One shaft carries a stepper motor's magnet rotor, its encoder and its brake, and drives a coupling that takes 6.35 mm over 20.6 mm in front of the mounting face, with a flat 5.8 across and 15 long. Measured back from that face, a seal's lip for an 8 mm shaft runs at 3.0, bearings of 8 mm bore sit from 4 to 11 and from 66 to 73, rotor segments of 8.5 mm bore and ring magnets fill 13.5 to 60.5 and are pressed on from the front, an encoder hub of 6 mm bore starts at 81.8 with its set screw at 99, and a brake hub with a 6 mm D-bore, 5.6 across its flat, runs from 107.95 to 120.45. The coupling end sees 52 N across, 15 N along and 2 Nm at up to 1,000 rpm, the brake up to 1.4 Nm, and water reaches the front end; 10,000 a year.

Magnets sit close round this shaft, so it must not carry their flux from segment to segment, and its nose gets wet. Stainless 303 answers both and turns well.

At the end of the coupling's flat, taken as 5.8 mm round, side load and torque give about 100 MPa, which 303 bears easily.

An 11 mm collar from 60.5 to 66 is the stop for the rotor on one side and for the rear bearing on the other. An undercut on each side lets both seat square. The rotor seat is 8.52 mm and the journals 8.005, for press fits.

From 1.7 to 4.5 mm lies the lip's track, ground to 7.97 mm; the front bearing slides over it without scoring it. The step to the nose has a radius of 0.6 mm against fatigue.

The tail is 5.97 mm, and its step at 81.8 locates the encoder hub. A flat under each hub takes a set screw, and centre holes at both ends serve turning and grinding.

The part in build123d (millimetres):

```python
"""Shaft. z = 0 lies in the mounting face."""

import math
from build123d import *

SHIELD_L = 11
STACK_L = 52
HOUSING_L = 33
LEAD_IN = 0.3
HOUSING_ROOM_DEPTH = 10.3
BEARING_WALL = 2.2
SPIGOT_L = 1.5
REAR_SEAT_DEPTH = 10
RECESS_DEPTH = 1
BOARD_BOSS_H = 2.5
SEGMENT_L = 11
MAGNET_T = 1.5
ROTOR_BORE, ROTOR_PRESS = 8.5, 0.02
SHAFT_COLLAR_D, UNDERCUT_W, UNDERCUT_DEPTH = 11, 1, 0.15  # the segments stop on one side of the collar, the rear bearing on the other
ROTOR_CLEAR = 1  # between the rotor and the front shield's boss
BEARING_BORE = 8
BEARING_W = 7
JOURNAL_PRESS = 0.005
SHAFT_D, SHAFT_OUT, FLAT_ACROSS, FLAT_L, SHAFT_CHAMFER = 6.345, 20.6, 5.8, 15, 0.5  # 1/4 inch shaft, NEMA 23
SHOULDER_Z, SHOULDER_R = 1.2, 0.6
LIP_TRACK_D = 7.97
LIP_TRACK_END = 4.5
CENTRE_D, CENTRE_MOUTH, CENTRE_DEPTH = 1.6, 3, 3.2
TAIL_D = 5.97
TAIL_FLAT = 5.5
ENCODER_FLAT_L = 5
ENCODER_BOARD_T = 1.6
SENSOR_SIZE = (4, 4, 1.05)
SENSOR_GAP = 1.35
DISC_T = 0.2
HUB_PILOT_L = 0.4
HUB_SCREW_H = 17.2  # the set screw stands above the housing's rim
CARRIER_T = 2
BRAKE_L = 16
BRAKE_GAP = 0.15
ARMATURE_T = 2.8
LINING_T = 3
SLEEVE_L = BRAKE_GAP + ARMATURE_T + LINING_T
SPLINE_L = 6.5
SPLINE_PAST = 1.5
COLLAR_L = 6
STACK_END = SHIELD_L + STACK_L
SEAM = STACK_END + HOUSING_L
ROTOR_Z = SHIELD_L + SPIGOT_L + ROTOR_CLEAR
ROTOR_END = ROTOR_Z + 4 * SEGMENT_L + 2 * MAGNET_T
REAR_BEARING_Z = STACK_END + REAR_SEAT_DEPTH - BEARING_W
ROOM_FLOOR = HOUSING_ROOM_DEPTH + BEARING_WALL
ENCODER_BOARD_Z = STACK_END + ROOM_FLOOR + BOARD_BOSS_H
ENCODER_TOP = ENCODER_BOARD_Z + ENCODER_BOARD_T
DISC_Z = ENCODER_TOP + SENSOR_SIZE[2] + SENSOR_GAP
HUB_Z = DISC_Z + DISC_T - HUB_PILOT_L
HUB_SCREW_Z = HUB_Z + HUB_SCREW_H
CARRIER_Z = SEAM - RECESS_DEPTH
BRAKE_Z = CARRIER_Z + CARRIER_T
POLE_FACE = BRAKE_Z + BRAKE_L
PLATE_Z = POLE_FACE + SLEEVE_L
BRAKE_HUB_END = PLATE_Z + SPLINE_PAST
BRAKE_HUB_Z = BRAKE_HUB_END - SPLINE_L - COLLAR_L
SHAFT_END = BRAKE_HUB_END - 0.5


def tan(degrees):
    return math.tan(math.radians(degrees))


def turned(points):
    """A half section, (radius, z), to revolve about z."""
    with BuildSketch(Plane.XZ) as s:
        Polygon(*points, align=None)
    return s.sketch


def bush_section(bore, d, length, inner=0.0, outer=0.0, z=0.0):
    """The half section of a bush, chamfered at both ends."""
    a, b, end = bore / 2, d / 2, z + length
    points = [(a, z + inner), (a + inner, z), (b - outer, z), (b, z + outer), (b, end - outer), (b - outer, end), (a + inner, end), (a, end - inner)]
    return turned(list(dict.fromkeys(points)))


JOURNAL_D, ROTOR_SEAT_D = BEARING_BORE + JOURNAL_PRESS, ROTOR_BORE + ROTOR_PRESS
UNDERCUTS = [(ROTOR_BORE - 2 * UNDERCUT_DEPTH, ROTOR_END - UNDERCUT_W), (BEARING_BORE - 2 * UNDERCUT_DEPTH, REAR_BEARING_Z)]


def centre_hole():
    """60 degree centre, from z = 0 down."""
    with BuildPart() as p:
        r = CENTRE_D / 2
        revolve(turned([(0, 0), (CENTRE_MOUTH / 2, 0), (r, (r - CENTRE_MOUTH / 2) / tan(30)), (r, r / tan(59) - CENTRE_DEPTH), (0, -CENTRE_DEPTH)]), Axis.Z)
    return p.part


nose, track, journal, seat, tail, c = SHAFT_D / 2, LIP_TRACK_D / 2, JOURNAL_D / 2, ROTOR_SEAT_D / 2, TAIL_D / 2, SHAFT_CHAMFER
with BuildPart() as p:
    with BuildSketch(Plane.XZ) as s:
        Polygon((0, -SHAFT_OUT), (nose - c, -SHAFT_OUT), (nose, c - SHAFT_OUT), (nose, SHOULDER_Z), (journal - 0.2, SHOULDER_Z), (track, SHOULDER_Z + 0.5),
                (track, LIP_TRACK_END), (journal, LIP_TRACK_END),  # the seal's track
                (journal, ROTOR_Z), (seat, ROTOR_Z + 0.5), (seat, ROTOR_END), (journal, ROTOR_END),  # rotor seat
                (journal, HUB_Z - 0.5), (journal - 0.2, HUB_Z), (tail, HUB_Z), (tail, SHAFT_END - c), (tail - c, SHAFT_END), (0, SHAFT_END), align=None)  # tail
        fillet(s.vertices().sort_by_distance((nose, SHOULDER_Z))[0], SHOULDER_R)
    revolve(axis=Axis.Z)
    # the collar, with an undercut on each side
    revolve(bush_section(TAIL_D, SHAFT_COLLAR_D, REAR_BEARING_Z - ROTOR_END, outer=LEAD_IN, z=ROTOR_END), Axis.Z)
    for d, z in UNDERCUTS:
        revolve(bush_section(d, SHAFT_COLLAR_D, UNDERCUT_W, z=z), Axis.Z, mode=Mode.SUBTRACT)
    with Locations(Location((0, 0, -SHAFT_OUT), (180, 0, 0)), Location((0, 0, SHAFT_END))):
        add(centre_hole(), mode=Mode.SUBTRACT)
    with Locations((FLAT_ACROSS - nose, 0, -SHAFT_OUT)):
        Box(2, SHAFT_D, FLAT_L, align=(Align.MIN, Align.CENTER, Align.MIN), mode=Mode.SUBTRACT)
    # flats for the encoder hub and the brake hub
    for z, length in ((HUB_SCREW_Z - ENCODER_FLAT_L / 2, ENCODER_FLAT_L), (BRAKE_HUB_Z, SHAFT_END - BRAKE_HUB_Z)):
        with Locations((TAIL_FLAT - tail, 0, z)):
            Box(2, TAIL_D, length, align=(Align.MIN, Align.CENTER, Align.MIN), mode=Mode.SUBTRACT)

result = p.part
```
